- A small camera tilts about an M2 screw that also clamps it. This washer must keep the turning ear from dragging the screw loose.
- Datum: the screw's axis.
- On one side the ear, 2 mm thick, turns through 35° with its face on the washer. On the other side lie a spring washer, 5 mm across, and the screw's head.
- A fixed bracket above has a flat underside 2.7 mm from the axis, reaching 3.9 mm to each side.
- Below, the camera's ring swings past, 3.5 mm from the axis at its nearest.
- About 1.5 mm of screw length is free for the washer.
- Adjusted by hand, outdoors, with some vibration.
- 2,000 a year.

A round washer would turn with the ear and pass the twist on to the screw. This one is 8 mm across at the top, with a straight edge, 7 mm long between its rounded corners and 2.65 mm from the axis, which lies 0.05 mm under the bracket's flat. When the ear drags it, the edge meets the bracket almost at once and the twist ends there.

The opposite side is a half circle of the same 2.65 mm, so the camera's ring passes with 0.85 mm to spare. The hole is 2.2 mm, free on the M2 screw.

Stainless 304 doesn't rust, and its edge and faces bear the rubbing. The washer is flat, so a laser cuts it from 0.61 mm sheet without any tool of its own, which suits 2,000 a year. Tumbling takes off the burr that would score the ear.

The model, in OpenSCAD:

```openscad
// Tilt washer. Its long edge lies against the bracket, so that the ear's turning never reaches the tilt screw; its round side clears the ring

$fn = 96;

M2_CLEAR = 2.2;
PIVOT_DROP = 5.2;
BRACKET_T = 2.5;
TILT_WASHER_L = 8;
TILT_WASHER_T = 0.61;
TILT_WASHER_PLAY = 0.05;

reach = PIVOT_DROP - BRACKET_T - TILT_WASHER_PLAY;

linear_extrude(TILT_WASHER_T)
    difference() {
        union() {
            circle(reach);
            offset(r = 0.5) offset(delta = -0.5)
                translate([-reach, -TILT_WASHER_L / 2])
                    square([reach, TILT_WASHER_L]);
        }
        circle(M2_CLEAR / 2);
    }
```
